On each side of a toy robot a bracket on the arm carries the shoulder's cover panel; on one side it also bears a shaft. One piece should serve both sides.

Datum: midway between the two fixing pins. x points outward, y to the rear, z up.

1. Fixing: two snap pins along x at y = ±8, z = 0, for 4.9 mm holes. They come from a beam whose face is at x = -4.1.
2. Shaft: cross axle, 4.7 mm over the tips, along y at x = 8, z = 0, 74 rpm. Stops on it stand at y = 11.9 and 19.1 and locate it on the bracket.
3. Panel pin: along y at x = 8, z = 8. Its 6 mm collar fills y = -12.7 to -11.3, and its lips spread from y = -19.15 on.
4. On the other side a gear turns about x at y = 32, z = 0. Its tip radius is 13 mm, its teeth lie at x = 6.1 to 9.9.
5. A child may pull the panel with about 20 N.

100,000 a year, indoors.

Shaft and panel pin both run along y, 8 mm outside the fixing pins. That suggests a bar with an ear at each end, the ears holding both holes one above the other. Made symmetrical about its middle, the same piece fits left and right, so one tool does.

The gear's tips come to y = 19.0. The ears end at 18.7 and start at 12.1, so they clear the gear by 0.3 mm and fit between the shaft's two stops with 0.6 mm of play. Further up, each ear's inner face is cut back to 13.0 for the panel pin's collar.

The bar is 7.8 mm square, one grid unit less clearance, and takes the two pins across. Three more pin holes stand upright in it. The ears' tops are rounded about the upper hole.

It is injection moulded in ABS, which is stiff and tough enough for pulled pins. Slides form the holes along x and y, and the outer walls have draft from the parting.

The model, in FreeCAD:

```python
"""Shoulder bracket. A bar along y with an upright ear at each end; the ears bear the arm shaft and the shoulder panel, and clear the crank gear."""

import math
import FreeCAD as App
import Part
from FreeCAD import Vector

U = 8  # hole and stud pitch
GAP = 0.1  # each element stays this far inside its cell of the grid
THICK = U - 2 * GAP
BEAM_H = 7.4
HOLE_D, RECESS_D, RECESS, HOLE_EASE = 4.9, 6.2, 0.8, 0.2
PLAY = 0.2  # clearance of the kit's running fits
DRAFT = 0.6
X, Y, Z = Vector(1, 0, 0), Vector(0, 1, 0), Vector(0, 0, 1)


def pad(w, h, centre, radius, z):
    """Outline of a rounded rectangle at height z."""
    x, y = centre
    a, b = w / 2 - radius, h / 2 - radius
    corners = [(x + a, y + b), (x - a, y + b), (x - a, y - b), (x + a, y - b)]
    arcs = [Part.makeCircle(radius, Vector(cx, cy, z), Z, 90 * i, 90 * i + 90) for i, (cx, cy) in enumerate(corners)]
    edges = []
    for arc, following in zip(arcs, arcs[1:] + arcs[:1]):
        edges += [arc, Part.makeLine(arc.valueAt(arc.LastParameter), following.valueAt(following.FirstParameter))]
    return Part.Wire(edges)


def drafted(w, h, centre, start, end, radius=0.3):
    """A rounded rectangle from z = start to z = end, narrowing on the way."""
    inset = abs(end - start) * math.tan(math.radians(DRAFT))
    return Part.makeLoft([
        pad(w, h, centre, radius, start),
        pad(w - 2 * inset, h - 2 * inset, centre, radius - inset, end),
    ], True, True)


def parted(w, h, centre, thickness, radius):
    """Extrudes a rounded rectangle to both sides of the parting at z = 0, with draft."""
    return [drafted(w, h, centre, 0, way * thickness / 2, radius) for way in (-1, 1)]


def across(d, x, z, width=6 * U):
    """A cylinder through the piece along y."""
    return Part.makeCylinder(d / 2, width, Vector(x, -width / 2, z), Y)


def pin_hole(centre, thickness=THICK):
    """The standard pin hole, with a recess for collar or lip at each end."""
    floor = thickness / 2 - RECESS
    half = [(HOLE_D / 2, floor - HOLE_EASE), (HOLE_D / 2 + HOLE_EASE, floor), (RECESS_D / 2, floor), (RECESS_D / 2 + 0.02, thickness / 2 + GAP), (0, thickness / 2 + GAP)]
    profile = half + [(r, -z) for r, z in reversed(half)]
    points = [Vector(r, 0, z) for r, z in profile + profile[:1]]
    hole = Part.Face(Part.makePolygon(points)).revolve(Vector(0, 0, 0), Z, 360)
    return hole.translated(Vector(*centre, 0))


def side_hole(y):
    """Pin hole that lies in the parting, along x. A side core forms it from -x; the far recess is a groove."""
    hole = Part.makeCylinder(HOLE_D / 2, U, Vector(-U / 2, y, 0), X)
    recess = Part.makeCylinder(RECESS_D / 2, RECESS + GAP, Vector(-U / 2, y, 0), X)
    groove = [drafted(2 * RECESS + GAP, RECESS_D + GAP, (THICK / 2, y), way * THICK / 2, 0) for way in (-1, 1)]
    return hole.multiFuse([recess] + groove).removeSplitter()


reach, ear = 2 * U, 6.6
ears = [way * (reach - (THICK - ear) / 2) for way in (-1, 1)]

solids = parted(THICK, 2 * reach + THICK, (0, 0), THICK, 0.8)
collars = []
for way, y in zip((-1, 1), ears):
    solids += parted(U + THICK / 2, ear, ((U + THICK / 2) / 2, y), THICK, 0.8)
    solids.append(drafted(BEAM_H, ear - GAP, (U, y), 0, 2 * U))
    collars.append(drafted(U + 1, 2 * RECESS + PLAY, (U, way * (reach - THICK / 2)), 2 * U, U / 2 + 0.6))  # for a pin's collar
bracket = solids[0].multiFuse(solids[1:]).removeSplitter()
for collar in collars:
    bracket = bracket.cut(collar)

# round the tops of the ears
keep = Part.makeBox(4 * U, 6 * U, 2 * U, Vector(-2 * U, -3 * U, -U))
keep = keep.fuse(across(BEAM_H - 0.2, U, U))
bracket = bracket.common(keep).removeSplitter()

holes = [side_hole(y) for y in (-U, U)]
holes += [across(HOLE_D, U, z) for z in (0, U)]
holes += [pin_hole((0, y)) for y in (-reach, 0, reach)]
for hole in holes:
    bracket = bracket.cut(hole)

result = bracket.removeSplitter()
Part.show(result)
```
